Two signal flags swing on this bracket, which stands on a small robot. 200 a year, indoors.

Datum: middle of the axle, x left, y rearward, z up, in mm.
- It seats on a block at z 11, with M4 threads at x ±22, y 9.
- A servo housing meets it at y 1, from z 28.5 to 52.5, with M2 threads at x ±5.5, z 33 and a 3 mm dowel at x 0, z 33.
- Flag pivots: x ±5.5, z 44. The left gear has a 6.5 journal, y 4.5 to 7.8, and a screw that is tightened from behind. The right gear runs on a 3 x 20 steel pin, y -8 to 12, that this part holds.
- The arms' roots, 10.4 across, each with a neck 6.2 wide that reaches 8.3 from the pivot, turn between y 1 and 4.5, from upright to level outwards, and must be caught just past level.
- A USB plug, 10.6 x 8.5, passes from behind to a port just under z 21.

A rammed flag pushes with 3 N at z 179.

The shape is an open arch with blind holes, needed 200 times a year, so I print it in PETG, standing on its feet. The holes for pin and dowel are reamed to 2.97 mm for a press fit.

The arch leaves room for the USB plug and stands on two legs, each about 2.65 x 9.6 mm. A ram bends them with 3 x 165 = 495 N mm. Their section modulus is 2 x 2.65 x 9.6² / 6 = 81 mm³, so they see about 6 MPa, across the layers.

A slot 3.8 mm deep in the front takes the arms' roots. Its shoulders at z 40.4 catch a lowered arm about 4° past level.

The left journal runs in a 6.9 mm bore, with a 4.4 mm hole behind it for the screw. The right pin needs a longer seat than the cheek offers, so a conical boss on the back extends it to 7.2 mm. Its 45° flank prints without support.

The part in build123d (millimetres):

```python
"""Flag bracket."""

from build123d import *

SIDES = (1, -1)  # left, right
M2_CLEAR = 2.4
M4_CLEAR = 4.5
LEAD_IN = 0.3
HOLDER_TOP = 11
SCREW_XS = (-22, -10, 10, 22)
FOOT_SCREWS = [(x, 9) for x in SCREW_XS[::3]]
BRACKET_FRONT_Y, CHEEK_Y, BRACKET_REAR_Y = 1, 4.8, 10.6
CROWN_Z, CROWN_X, CROWN_R = 52.5, 15.4, 8  # the flanks meet the top at CROWN_X
WAIST_X, WAIST_Z, WAIST_R = 8.8, 26, 16
FOOT_T, FOOT_X, HEEL_X, HEEL_R, LUG_D, ANKLE_R = 3, 14.3, 26, 3, 8, 4
ARCH_X, ARCH_TOP_X, ARCH_TOP, ARCH_R = 13, 6.4, 25.5, 8
SLOT_W, SLOT_Z, SLOT_R = 21.6, 37, 3  # room for the sectors
PIVOT_X, PIVOT_Z = 5.5, 44
JOINT_Z = 33
JOINT_SCREW_X = 5.5
PIN_HOLE_D, PIN_FLOOR_YS = 2.97, (12, 9.2)  # reamed; both pins are pressed home
PIN_BOSS_D, PIN_BOSS_H = 7, 3  # behind the cheek, with a flank of 45 degrees; the pivot pin's seat runs on into it
PINS = [(-PIVOT_X, PIVOT_Z), (0, JOINT_Z)]  # the idler sector's pivot; the dowel that locates the housing
RUN_PLAY = 0.4
HORN_SCREW_ROOM = 4.4
NECK_W = 6.2
JOURNAL_D = 6.5
JOURNAL_L = 3.3
SHOULDER_Z = PIVOT_Z - NECK_W / 2 - 0.5  # stops a lowered arm 4 degrees past level; set low to clear the neck
UP = (Align.CENTER, Align.CENTER, Align.MIN)
DOWN = (Align.CENTER, Align.CENTER, Align.MAX)


def across(y):
    """A sketch plane square to y: its x and y are the datum's x and z, and it faces forward."""
    return Plane.XZ.offset(-y)


def both_sides(half):
    """The closed outline of which half is the left side, from the middle line round to the middle line."""
    return [p for p in half if p[0]] + [(-x, y) for x, y in reversed(half) if x]


def corners(sketch, *points):
    """The sketch's vertices at these points and at their mirror images."""
    return [v for v in sketch.vertices() if any(abs(abs(v.X) - x) + abs(v.Y - y) < 0.01 for x, y in points)]


foot_top = HOLDER_TOP + FOOT_T
with BuildPart() as bracket:
    with BuildSketch(across(BRACKET_REAR_Y)) as outline:
        Polygon(*both_sides([(HEEL_X, HOLDER_TOP), (HEEL_X, foot_top), (FOOT_X, foot_top), (WAIST_X, WAIST_Z), (CROWN_X, CROWN_Z)]), align=None)
        fillet(corners(outline, (CROWN_X, CROWN_Z)), CROWN_R)
        fillet(corners(outline, (WAIST_X, WAIST_Z)), WAIST_R)
        fillet(corners(outline, (FOOT_X, foot_top)), ANKLE_R)
        with BuildSketch(mode=Mode.SUBTRACT) as arch:
            Polygon(*both_sides([(ARCH_X, HOLDER_TOP), (ARCH_TOP_X, ARCH_TOP)]), align=None)
            fillet(arch.vertices().group_by(Axis.Y)[-1], ARCH_R)
    extrude(amount=BRACKET_REAR_Y - BRACKET_FRONT_Y)
    fillet(bracket.edges().filter_by(Axis.Z).filter_by(lambda e: abs(e.center().X) > HEEL_X - 0.1), HEEL_R)
    with Locations(*[(x, y, HOLDER_TOP) for x, y in FOOT_SCREWS]):
        Cylinder(LUG_D / 2 - 0.1, FOOT_T, align=UP)
    with BuildSketch(across(CHEEK_Y)) as slot:  # the arms swing here
        with Locations((0, SLOT_Z)):
            RectangleRounded(SLOT_W, CROWN_Z, SLOT_R, align=(Align.CENTER, Align.MIN))
        with Locations((0, SHOULDER_Z)):
            Rectangle(2 * CROWN_X, CROWN_Z, align=(Align.CENTER, Align.MIN))
    extrude(amount=CHEEK_Y - BRACKET_FRONT_Y, mode=Mode.SUBTRACT)
    with BuildSketch(across(CHEEK_Y)):  # bearing of the drive sector
        with Locations((PIVOT_X, PIVOT_Z)):
            Circle((JOURNAL_D + RUN_PLAY) / 2)
    extrude(amount=-JOURNAL_L - RUN_PLAY, mode=Mode.SUBTRACT)
    with Locations(across(BRACKET_REAR_Y).location * Pos(*PINS[0])):  # the pivot pin's boss
        Cone(PIN_BOSS_D / 2, PIN_BOSS_D / 2 + PIN_BOSS_H, PIN_BOSS_H, align=DOWN)
    for spot, floor in zip(PINS, PIN_FLOOR_YS):
        with BuildSketch(across(floor)):
            with Locations(spot):
                Circle(PIN_HOLE_D / 2)
        extrude(amount=floor - BRACKET_FRONT_Y, mode=Mode.SUBTRACT)
    with BuildSketch(across(BRACKET_REAR_Y)):
        with Locations(*[(s * JOINT_SCREW_X, JOINT_Z) for s in SIDES]):
            Circle(M2_CLEAR / 2 + 0.1)
        with Locations((PIVOT_X, PIVOT_Z)):  # the horn screw goes in here
            Circle(HORN_SCREW_ROOM / 2)
    extrude(amount=BRACKET_REAR_Y - BRACKET_FRONT_Y, mode=Mode.SUBTRACT)
    for y, spot, d in ((CHEEK_Y, (PIVOT_X, PIVOT_Z), JOURNAL_D + RUN_PLAY), (CHEEK_Y, PINS[0], PIN_HOLE_D), (BRACKET_FRONT_Y, PINS[1], PIN_HOLE_D)):
        with Locations(across(y).location * Pos(*spot)):  # lead-ins of bearing, pin and dowel
            Cone(d / 2 - LEAD_IN, d / 2 + LEAD_IN, 2 * LEAD_IN, align=DOWN, mode=Mode.SUBTRACT)
    with Locations(*[(x, y, HOLDER_TOP) for x, y in FOOT_SCREWS]):
        Hole(M4_CLEAR / 2, 2 * FOOT_T)

result = bracket.part
```
